Please design the push rod of a hand-squeezed brake piston spreader. It is 8 mm thick and slides in two 8.2 mm guides.

Hardened plates at 52 HRC bite it anywhere along its length and push with up to 1.7 kN. A lock lever bites it too, and puts in 1.6 kN and 25 Nm of bending.

In front it carries, in this order, an M6 nut 5.2 mm high, a dished pusher with a 2 mm floor and a 6.2 mm hole, and a second nut. The pusher's face stands 13.2 mm ahead of the first nut's rear face, and nothing may pass it. Behind, a 2 mm pull disc with a 6.2 mm hole stays on for good.

The first nut and a 13 mm buffer spring before the disc are the end stops. They meet faces 71 mm apart, and the travel must be 55 mm or more. The rod is fitted front end first. Oil, damp, salt; 20,000 a year.

Between the end pieces the rod is 144.5 mm long: 71 mm of tool, 13 mm of buffer and 60.5 mm of travel. It has no teeth, so drawn bar needs turning only at its ends.

Bending of 25 Nm gives 500 MPa on 8 mm, and the push adds about 30. I use 42CrMo4 and induction harden the length between the ends to 48 HRC. That resists the bite, yet stays softer than the plates, so they grip and don't skid.

The ends stay soft. In front an M6 stud, 13 mm long, ends 0.2 mm behind the pusher's face. A 2 mm relief at its root lets the first nut seat on the shoulder. The shoulder has a 1 mm long cone, which leads it through the guides. Behind, a 6.1 mm spigot centres the disc and is riveted over it to 8 mm, with no third nut to buy or lose. Zinc plating covers it all. Pickling and plating leave hydrogen in the steel, and at 48 HRC that can crack the rod under load. So it must be baked at 200 °C for 18 hours, starting within four hours of plating and before the disc is riveted on. That is well below the tempering heat, and the rod keeps its hardness.

The part in CadQuery (millimetres):

```python
"""Rod. Along z, from the front shoulder; the rear end as riveted."""

import cadquery as cq

ROD_D = 8
ROD_L = 144.5
ROD_LEAD, ROD_LEAD_L = 0.3, 1  # the cone that leads its front shoulder through the bores
STUD_D = 6
STUD_L = 13
RELIEF_D, RELIEF_W, ROD_CHAMFER = 4.4, 2, 0.7
SPIGOT_D, PEEN_D, PEEN_H = 6.1, 8, 1.2  # the rear end centres the pull disc and is riveted over it
DISC_T = 2

rod = (
    cq.Workplane("XZ")
    .polyline([(0, 0), (ROD_D / 2 - ROD_LEAD, 0), (ROD_D / 2, ROD_LEAD_L), (ROD_D / 2, ROD_L), (0, ROD_L)])
    .close()
    .revolve(360, (0, 0, 0), (0, 1, 0))
)
rod = (
    rod.faces("<Z").workplane().circle(RELIEF_D / 2).extrude(RELIEF_W)
    .faces("<Z").workplane().circle(STUD_D / 2).extrude(STUD_L - RELIEF_W)
    .faces("<Z").edges().chamfer(ROD_CHAMFER)
)
rod = (
    rod.faces(">Z").workplane().circle(SPIGOT_D / 2).extrude(DISC_T)
    .faces(">Z").workplane().circle(PEEN_D / 2).extrude(PEEN_H)
    .faces(">Z").edges().chamfer(ROD_CHAMFER)
)

result = rod
```
